A glass condenser is held to an instrument's head by a flange, and this part draws the flange onto its seal by hand.

Datum is the end face of the head's metal carrier, plus outward. The carrier has a male M68 x 2 thread from 0 to -13.5 mm; a housing begins at -14.5. The glass flange is 56 mm across, its back at +3.5 mm, on a 48 mm neck. It can't be removed from the glass. A coiled ring spring of 6 mm cord lies round the neck behind the flange, its cord centred at +6.5 mm on a 27 mm radius, and spreads the load on the glass. It is put on after this part.

Condenser and receiver hang on the joint with about 2 N m. Acetone and ethanol may drip on it. The user undoes it for cleaning. We build 3,000 instruments a year, one in each.

The flange has to pass through, yet the nut must pull on it. The opening is therefore 57 mm, half a millimetre clear all round, and the ring spring fills the difference: its outside is 60 mm, so the nut's inner edge catches the cord and presses it against the flange. The glass meets only the spring.

The hanging moment asks for little: 2,000 / 28 = about 71 N at the flange's edge. A 3.4 mm lip and a wall of just over 3 mm outside the thread are ample in glass-filled polypropylene, which also stands the solvents.

The thread runs from the open end to the lip, 21.1 mm, of which 12 mm engages, and the nut stops 2.5 mm short of the housing. Eight raised grips bring it to 79 mm across for a wet hand. It is moulded on a core that unscrews, with draft on the outside and on the grips. That core is why the thread runs on to the lip: 13 mm would do for the carrier, but a plain chamber behind it, 67.6 to 68 mm wide, would trap the core's end, since the thread's crests leave only 65.8 mm. The ring spring, 60 mm across, clears the crests by 2.9 mm all round.

The model, in FreeCAD:

```python
"""Union nut. The carrier's end face lies at z = -71.5, and outward is -z."""

import FreeCAD as App
import Part
from FreeCAD import Vector
from math import cos, hypot, radians, sin, tan

HOUSING_END = -57
UNION_THREAD = 68
SEAL_Z = -70
FLANGE_D = 56
FLANGE_T = 5
RING_CORD = 6


def polar(r, angle):
    return r * cos(radians(angle)), r * sin(radians(angle))


def turned(points):
    """The solid of a profile (r, z) about z."""
    wire = Part.makePolygon([Vector(r, 0, z) for r, z in [*points, points[0]]])
    return Part.Face(wire).revolve(Vector(0, 0, 0), Vector(0, 0, 1), 360)


def grip(z0, z1, draft):
    """A grip rib on +x from z0 down to z1, which narrows by draft on its way."""
    inset = (z0 - z1) * tan(radians(draft))
    xa, ya = polar(36, 14)
    xb, yb = polar(39.4, 13)
    slope = (yb - ya) / (xb - xa)
    x_out = 41  # beyond the rim, which the cone trims
    y_out = ya + slope * (x_out - xa)

    def section(z, d):
        dy = d * hypot(1, slope)
        return Part.makePolygon([Vector(xa, dy - ya, z), Vector(x_out, dy - y_out, z),
                                 Vector(x_out, y_out - dy, z), Vector(xa, ya - dy, z),
                                 Vector(xa, dy - ya, z)])

    wedge = Part.makeLoft([section(z1, inset), section(z0, 0)], True, True)
    rim = Part.makeCone(39.4 - inset, 39.4, z0 - z1, Vector(0, 0, z1))
    # the cone's seam goes to the side away from the rib
    rim = rim.rotated(Vector(0, 0, 0), Vector(0, 0, 1), 180)
    return wedge.common(rim)


RING_Z = SEAL_Z - FLANGE_T - RING_CORD / 2
UNION_LIP, UNION_END = RING_Z - 2.6, HOUSING_END - 2.5
UNION_BOTTOM = UNION_LIP - 3.4

nut = turned([(UNION_THREAD / 2, UNION_END), (37.4, UNION_END), (37, UNION_BOTTOM), (FLANGE_D / 2 + 0.7, UNION_BOTTOM),
              (FLANGE_D / 2 + 0.5, UNION_LIP),
              (UNION_THREAD / 2, UNION_LIP)])  # the thread runs on to the lip, so that the core can unscrew
nut = nut.makeFillet(1.5, [e for e in nut.Edges
                           if isinstance(e.Curve, Part.Circle)
                           and abs(e.Curve.Center.z - UNION_BOTTOM) < 1e-4
                           and e.Curve.Radius > 36])

rib = grip(UNION_END, UNION_LIP - 1.5, 1.5)
ribs = [rib.rotated(Vector(0, 0, 0), Vector(0, 0, 1), 10 + i * 45) for i in range(8)]

result = nut.multiFuse(ribs).removeSplitter()
Part.show(result)
```
